On the right of a 1U cable drawer, this bracket carries one end of a fold-down door; x is from the centreline, y is negative ahead of the front plate's rear face, z from the underside, and the height limit is 43.6. It is clamped behind the plate, which ends at x 211, by M3 studs at x 200, z 11.5 and 23.5, and holds a 6 mm threaded pivot plunger at y -73, z 7, facing the door's end at x 208. The shut door's 13 mm magnet meets it at x 223, y -68, z 36.5; at 110 degrees open, the door's wing, 1 mm ahead of the pivot axis and starting 7 mm from it, must come to rest on it. Twelve 2 mm fibre legs pass out sideways, the open door brings 25 N down 107 mm ahead of the plate, and 1,000 a year are needed.

The magnet needs steel, and so does the slender shape round the cable opening. I use 2.5 mm S235, laser cut, bent and powder coated.

A foot behind the plate takes the two studs, and the side plate runs forward at x 213.5 to 216. Its opening is free towards the door, so legs are laid in, not threaded. Below it, a bar 10 mm high carries the pivot. With 25 N acting 64 mm ahead of the bar's root, the stress is 25 x 64 / 41.7 = 38 MPa.

A ledge turns outward at z 15 to support the legs, with a 5 mm rounded edge where they cross; they should lie over it loosely. Above, a tab turns out at y -68 for the magnet. It is flat only from x 218.5 to 226.5, so the magnet overhangs it and holds below its rating.

Ahead of the 6.3 mm pivot hole, a small toe is cut at the 110 degree line, and the door's wing lands on it.

The model, in OpenSCAD:

```openscad
// Right arm.

$fn = 96;
eps = 0.01;

T = 1.5; // the door's sheet; the arm's is ARM_T, which is also its inside bend radius
RELIEF = 1; // flanges end this far short of a corner
CORNER = 1.5; // corners that hands or fibre meet
M3_CLEAR = 3.4;
HEIGHT = 43.6;
TAB_X = 188;
TAB_TOP = 28;
ARM_STUDS = [for (z = [11.5, 23.5]) [200, z]];
ARM_T = 2.5;
ARM_X = 213.5;
ARM_REACH = 226.5;
OPENING_Y = -45.5;
OPENING_Z = [12, 30.5];
LEDGE_X = 225;
LEDGE_Z = 15;
PIVOT_Y = -73;
PIVOT_Z = 7;
TIP_R = 6.2;
OPEN = 110;
BARREL_HOLE = 6.3;
DOOR_Y = [-1, 9.5];
TOE_Z = 11; // the open door lies with its wings on the arms' toes
MAGNET_H = 4.5;
WING_Y = DOOR_Y[0] + T;
STRIKE_Y = PIVOT_Y + WING_Y + MAGNET_H;

t = ARM_T;
low = OPENING_Z[0];
high = OPENING_Z[1];
face = DOOR_Y[0];
flat_x = ARM_X + 2 * t;
root = STRIKE_Y + 2 * t;
rear = -t - RELIEF;
leg_z = LEDGE_Z - 2 * t;
shelf = [PIVOT_Y + TIP_R + RELIEF, OPENING_Y];
back = OPENING_Y + t;

// the toe under the open door
toe_y = PIVOT_Y + face * cos(OPEN) - TOE_Z * sin(OPEN);
toe_z = PIVOT_Z + face * sin(OPEN) + TOE_Z * cos(OPEN);

// the side's rounded corners, and where one runs into the opening's round end
side_r = 0.9;
opening_r = (high - low) / 2;
opening_mid = [back, (low + high) / 2];
lip_angle = -acos(side_r / (opening_r + side_r));
lip_mid = opening_mid + (opening_r + side_r) * [cos(lip_angle), sin(lip_angle)];

// Points along an arc, both ends included.
function arc(mid, r, from, to) =
    let (n = ceil($fn * abs(to - from) / 360))
    [for (i = [0:n]) let (a = from + (to - from) * i / n) mid + r * [cos(a), sin(a)]];

// A rectangle between its edges, with the two corners at u1 rounded.
module span(u0, u1, v0, v1, r) {
    u = u1 - sign(u1 - u0) * r;
    hull() {
        polygon([[u0, v0], [u, v0], [u, v1], [u0, v1]]);
        for (v = [v0 + r, v1 - r])
            translate([u, v]) circle(r);
    }
}

// A quarter bend about the z axis, from +x round to +y, running eps into the sheet at both ends.
module bend(length) {
    linear_extrude(length)
        polygon(concat(
            [[t, -eps], [2 * t, -eps]],
            arc([0, 0], 2 * t, 0, 90),
            [[-eps, 2 * t], [-eps, t]],
            arc([0, 0], t, 90, 0)
        ));
}

// Sketches in x and z, extruded toward the viewer.
module front_plane(y) {
    translate([0, y, 0]) rotate([90, 0, 0]) linear_extrude(t) children();
}

// Sketches in y and z, extruded toward +x.
module side_plane() {
    translate([ARM_X, 0, 0]) rotate([90, 0, 90]) linear_extrude(t) children();
}

module side() {
    side_plane() difference() {
        union() {
            polygon(concat(
                [
                    [toe_y - toe_z / tan(OPEN), 0],
                    [-t, 0],
                    [-t, TAB_TOP],
                    [rear, TAB_TOP]
                ],
                arc([rear - side_r, HEIGHT - side_r], side_r, 0, 90),
                [[root, HEIGHT], [root, high]],
                arc(opening_mid, opening_r, 90, lip_angle),
                arc(lip_mid, side_r, lip_angle + 180, 180),
                arc([back - side_r, leg_z + side_r], side_r, 0, -90),
                [
                    [PIVOT_Y, leg_z],
                    [PIVOT_Y, toe_z - (PIVOT_Y - toe_y) / tan(OPEN)],
                    [toe_y, toe_z]
                ]
            ));
            translate([PIVOT_Y, PIVOT_Z]) circle(TIP_R);
        }
        translate([PIVOT_Y, PIVOT_Z]) circle(d = BARREL_HOLE);
    }
}

// clamped behind the front plate by the two studs
module foot() {
    front_plane(t) difference() {
        span(ARM_X - t, TAB_X, 0, TAB_TOP, CORNER);
        for (p = ARM_STUDS)
            translate(p) circle(d = M3_CLEAR);
    }
}

// the door's magnet holds on this
module strike() {
    front_plane(STRIKE_Y + t) span(flat_x, ARM_REACH, high, HEIGHT, 3);
}

// the legs leave over this
module ledge() {
    translate([0, 0, LEDGE_Z - t])
        linear_extrude(t) span(flat_x, LEDGE_X, shelf[0], shelf[1], 2);
}

union() {
    side();
    translate([ARM_X - t, -t, 0]) bend(TAB_TOP);
    foot();
    translate([flat_x, root, high]) rotate([0, 0, 180]) bend(HEIGHT - high);
    strike();
    translate([flat_x, shelf[0], leg_z]) rotate([90, 0, 180]) bend(shelf[1] - shelf[0]);
    ledge();
}
```
